- Holds the free side of a cable robot's hinged lower half up to the hood, by a pin through its top. It also ties the lower half's end plate to its floor.
- Datum: the floor's upper face.
- Pin: 8 mm, horizontal, 157 mm above the floor. It crosses a fork 13 mm wide that is closed 169 mm above the floor. The inner corner of the fork's roof, on the side away from the end plate, has a radius of 3.5 mm.
- Floor: 3 mm folded sheet with two 5.5 mm holes, 40 mm apart, under the tongue's mid-plane.
- End plate: upright, against the tongue's outer face, with 5.5 mm holes 26 and 89 mm above the floor.
- Load: 300 N, pulling the tongue down off the pin.
- The floor is folded and the hood welded, so the hole may stray by some tenths; the pin must still go in by hand.
- 40 a year, used in rain.

The fork takes 12 mm with half a millimetre of air on each side, so the tongue is cut from 12 mm 6061 plate. A laser gives the outline; drilling, tapping and milling of the top's chamfers follow.

It is a post 20 mm wide on a foot 54 mm wide and 16 high. The foot spreads the two floor screws 40 mm apart and has depth for their M5 threads of 11 mm. Two M5 holes through the post take the end plate.

The eye is 9 mm, one more than the pin, to take up what folding and welding stray. Its centre lies 0.5 mm below the pin's axis, so under load the pin bears on the eye's top and the tongue hangs at its true height. A 1 mm lead-in guides the pin. Beside the eye 5.5 mm of metal remain on each side, so 300 N gives only 300 / (2 x 5.5 x 12) = 2.3 N/mm². The top is rounded across its width and stays 2 mm below the fork's roof.

With square edges toward the fork's jaws, the top would clear the radius in the roof's inner corner by only 3.5 - √(3² + 1.5²) = 0.15 mm, and a stray of some tenths would jam it. So the top has a 2.5 mm chamfer along both faces, straight across its width; that keeps the half millimetre of air, even with the tongue lifted 1 mm.

CAD program (CadQuery, mm):

```python
"""Lock tongue. Y points up, and the floor's upper face lies at y = -243; the outer face is at z = 12."""

import cadquery as cq

PLATE = 3
TRAY_Z = -246
FLOOR_Z = TRAY_Z + PLATE
UPRIGHT_W = 20
UPRIGHT_T = 12
FACE_SCREWS = (-154, -217)
UPRIGHT_FOOT, FOOT_SCREWS = (54, 16), 40
LOCK_Z = -86
LOCK_D = 8
LOCK_EYE = LOCK_D + 1  # takes up what the folded tray and the welded shell stray
LOCK_EYE_Z = LOCK_Z - (LOCK_EYE - LOCK_D) / 2  # the tongue hangs on the pin
TOP_CHAMFER = 2.5  # clears the radius in the corner of the fork's roof
PITCH = {3: 0.5, 4: 0.7, 5: 0.8, 6: 1, 8: 1.25}


def pair(distance):
    return [(-distance / 2, 0), (distance / 2, 0)]


def tap(body, plane, size, depth, points):
    """Blind threads, drilled three pitches deeper."""
    return (
        body.copyWorkplane(plane)
        .pushPoints(points)
        .circle(size / 2)
        .cutBlind(-depth)
        .copyWorkplane(plane)
        .pushPoints(points)
        .circle((size - PITCH[size]) / 2)
        .cutBlind(-(depth + 3 * PITCH[size]))
    )


high = LOCK_Z + 10

half, toe, instep = UPRIGHT_W / 2, UPRIGHT_FOOT[0] / 2, FLOOR_Z + UPRIGHT_FOOT[1]
part = (
    cq.Workplane("XY")
    .moveTo(0, FLOOR_Z)
    .lineTo(toe, FLOOR_Z)
    .lineTo(toe, instep - 2)
    .tangentArcPoint((toe - 2, instep), relative=False)
    .lineTo(half + 6, instep)
    .tangentArcPoint((half, instep + 6), relative=False)
    .lineTo(half, high - (half - 1))
    .tangentArcPoint((1, high), relative=False)
    .lineTo(0, high)
    .mirrorY()
    .extrude(UPRIGHT_T)
)

face = cq.Workplane("XY", origin=(0, 0, UPRIGHT_T))
part = part.copyWorkplane(face).pushPoints([(0, z) for z in FACE_SCREWS]).hole(5)
part = tap(part, cq.Workplane("XZ", origin=(0, FLOOR_Z, UPRIGHT_T / 2)), 5, 11, pair(FOOT_SCREWS))
part = part.copyWorkplane(face).pushPoints([(0, LOCK_EYE_Z)]).cskHole(LOCK_EYE, LOCK_EYE + 2, 90)

for z, inward in ((0, 1), (UPRIGHT_T, -1)):  # chamfers straight across the top
    part = part.cut(
        cq.Workplane("YZ")
        .polyline([
            (high - TOP_CHAMFER, z),
            (high + TOP_CHAMFER, z),
            (high + TOP_CHAMFER, z + inward * 2 * TOP_CHAMFER),
        ])
        .close()
        .extrude(UPRIGHT_W, both=True)
    )

result = part
```
